A syringe pump measures the force on the plunger through a small pad in its driving head. The pad must move freely, yet no splash may enter around it. You are designing the cover that closes this gap.

The head's wall is 2.2 mm thick and has an upright slot, 28 x 14 mm with round ends. Measure from the wall's outer face and the slot's centre. The pad has the same shape, 22.2 x 8.2 mm, and its front stands 0.5 mm outside the wall. The plunger's thumb disc is 29.5 mm across, and its centre lies 1.5 mm above the slot's. It must bear 1.3 mm outside the wall and touch nothing but the pad's cover. It presses with up to 100 N.

Behind the wall, ribs leave 21.4 mm of width, another rib lies 15.9 mm below the centre, and a load cell begins 6 mm behind the outer face.

The pump is rated IPX3 and wiped every day with 70% ethanol or dilute bleach. Quantity: 10,000 a year.

The cover has to seal the slot without carrying much of the force that the load cell should read.

I mould it in EPDM, which withstands ethanol and dilute bleach and is soft enough to give with the pad. It is one piece with three zones, each 0.8 mm thick.

- **Cap:** fits closely over the pad and fills the space between pad and thumb disc. The disc presses on it with 100 N / 213 mm² = 0.5 N/mm².
- **Web:** a strip 1.3 mm wide joins the cap to the rim all round. It is the cover's only link between moving pad and fixed wall, so it is kept thin.
- **Rim:** lines the slot and ends in a flange behind the wall, 31 x 17 mm, which is bonded there. The plunger's push presses inward, so the flange needs the adhesive to stay seated.

The rim stands 0.5 mm outside the wall and the cap 1.3 mm. That leaves 0.8 mm under the disc, which therefore rests on the cap alone.

CAD program (OpenSCAD, mm):

```openscad
// Pad boot. A cap over the force pad, on a thin web that shuts the head's opening.
// The origin lies in the wall's outer face, on the axis of the tube that carries the head.
// The slot's centre is at x = -30, y = 28.9; y points up and z into the head.
// Names that end in _Y or _Z are places in the pump's own axes: y to the back, z up.

$fn = 96;
eps = 0.01;

V_Y = -12;  // bottom of the trough in the pump's case in which the syringe's barrel lies
V_Z = 82.5;
V_SLOPE = 30;
BARREL_D = 29.3;
AXIS_Z = V_Z + BARREL_D / 2 / cos(V_SLOPE);
TUBE_Y = 18;
TUBE_Z = 69;
HEAD_WALL = 2.2;
PAD_AT = [V_Y - TUBE_Y, AXIS_Z - TUBE_Z];
PAD_L = 28;
PAD_W = 14;
PAD_PROUD = 1.3;
BOOT_T = 0.8;
PAD_V = PAD_AT[1] - 1.5;
CELL_W = 6;

module pad_shape(grow, w0, w1) {
    translate([PAD_AT[0], PAD_V, w0])
        linear_extrude(height = w1 - w0)
            hull()
                for (side = [-1, 1])
                    translate([0, side * (PAD_L - PAD_W) / 2])
                        circle(r = PAD_W / 2 + grow);
}

module boot() {
    difference() {
        union() {
            difference() {
                union() {
                    pad_shape(0, -0.5, HEAD_WALL + eps);
                    pad_shape(1.5, HEAD_WALL, HEAD_WALL + 0.8);
                }
                pad_shape(-0.8, -0.5 - eps, -0.1);
            }
            pad_shape(-2.1, -PAD_PROUD, 0);
        }
        pad_shape(-0.8, BOOT_T - 0.1, CELL_W);
        pad_shape(-2.1 - BOOT_T, BOOT_T - PAD_PROUD, CELL_W);
    }
}

boot();
```
